Background: a hollow shaft turns the reducer of a robot's wrist joint at up to 3,030 rpm, while a cable tube of Ø12.7 passes through it at joint speed. Distances run rearward from the front of the reducer's cam.

- Cam: bore Ø16, from 0 to 6.2, pressed on.
- Bearings, bore 17, width 5: at 19.7 and 42.7, preloaded with 80 N.
- Magnet ring: bore Ø26, from 27.7 to 39.7, bonded.
- Brake hub: bore Ø16 H7, from 49.2 to 54.2, pressed on.
- Encoder hub: bore Ø15.5 H6, from 54.2, pressed on.
- A further bearing starts at 59.2 and must not be touched.
- Torque: 0.35 N m at peak.
- Quantity: 9,000 a year.

The torque is tiny; the difficulty is the space between the cable tube and the bores around it. A bore of Ø13.5 clears the tube by 0.4 mm and leaves only 1.0 mm of wall under the encoder hub. A wall that thin, under press fits, calls for steel. I turn it from tempered 42CrMo4 bar and grind the journals and press seats.

The steps follow the order of assembly. To the rear the diameters fall from 17.01 to 16.04 to 15.54, so each piece slides freely over the seats behind its own and is pressed only at the end. In front, a free length of Ø16.8 lets the bearing reach its journal.

Shoulders of Ø19.6 take the preload from the bearings' inner rings. The magnet ring sits on Ø25.94, with 0.06 mm for adhesive, and stops against a collar of Ø27.5. The shaft ends at 58.7 mm, half a millimetre short of the next bearing.

The part in CadQuery (millimetres):

```python
"""Small rotor shaft. The front of the cam, from which the brief measures, is z = 2.8; z runs rearward."""

import math
import cadquery as cq

PRESS = 0.04  # a ground seat over its hub's H7 bore
BEARING_FIT = 0.01  # k5 journal
BOND = 0.06  # room for adhesive, on the diameter
LEAD_IN = 0.5
EDGE = 0.3

SPLINE_Z = 2
SPLINE_T = 6
RACE_T = 14
HAT_T = 2.5
PLATE_T = 2
STATOR = (50, 35, 8, 16, 1.6)  # outside, inside, stack, over the windings, bare rim
ROTOR_BORE = 26
BEARING = ("6803", 17, 26, 5)  # name, bore, outside, width
SHAFT_BORE = 13.5
SEAT = 16  # for wave generator and brake hub
HUB_SEAT = 15.5
HUB_PRESS = PRESS  # that seat over the H6 bore of the aluminium encoder hub, which must still grip when hot
BRAKE = (50, 23, 11)  # outside, bore, length

race_z = SPLINE_Z + SPLINE_T + 1
hat_z = race_z + RACE_T
case_z = hat_z + HAT_T
room_z = case_z + PLATE_T
wall_z = room_z + STATOR[3] + 2
stack_z = (room_z + wall_z - STATOR[2]) / 2
stack_end = stack_z + STATOR[2]
brake_z = wall_z + BEARING[3] + 1
brake_end = brake_z + BRAKE[2]
shaft_end = brake_end - 1


def bevelled(corners):
    """The points of an outline whose corners are (r, z) or (r, z, chamfer)."""
    points = []
    for before, corner, after in zip(corners[-1:] + corners[:-1], corners, corners[1:] + corners[:1]):
        if len(corner) == 2:
            points.append(corner)
            continue
        for other in (before, after):
            share = corner[2] / math.dist(corner[:2], other[:2])
            points.append(tuple(c + (o - c) * share for c, o in zip(corner[:2], other)))
    return points


bore, seat, hub = SHAFT_BORE / 2, (SEAT + PRESS) / 2, (HUB_SEAT + HUB_PRESS) / 2
magnets, journal = (ROTOR_BORE - BOND) / 2, (BEARING[1] + BEARING_FIT) / 2
free, shoulder = BEARING[1] / 2 - 0.1, BEARING[1] / 2 + 1.3
nose, cam = SPLINE_Z + 0.8, race_z
brake, tail = brake_z + 0.5, brake_z + 5.5
collar, front = stack_end + 2, room_z - BEARING[3]

corners = [
    (bore, nose, EDGE), (seat, nose, EDGE), (seat, cam), (free, cam), (free, front - 1), (journal, front - 0.5), (journal, room_z),
    (shoulder, room_z), (shoulder, stack_z - 2), (magnets, stack_z - 2, LEAD_IN), (magnets, collar), (magnets + 0.8, collar),
    (magnets + 0.8, collar + 1.5), (shoulder, collar + 1.5), (shoulder, wall_z), (journal, wall_z), (journal, brake, 0.2), (seat, brake),
    (seat, tail, 0.1), (hub, tail), (hub, shaft_end, EDGE), (bore, shaft_end, EDGE),
]

result = cq.Workplane("XZ").polyline(bevelled(corners)).close().revolve(360, (0, 0, 0), (0, 1, 0))
```
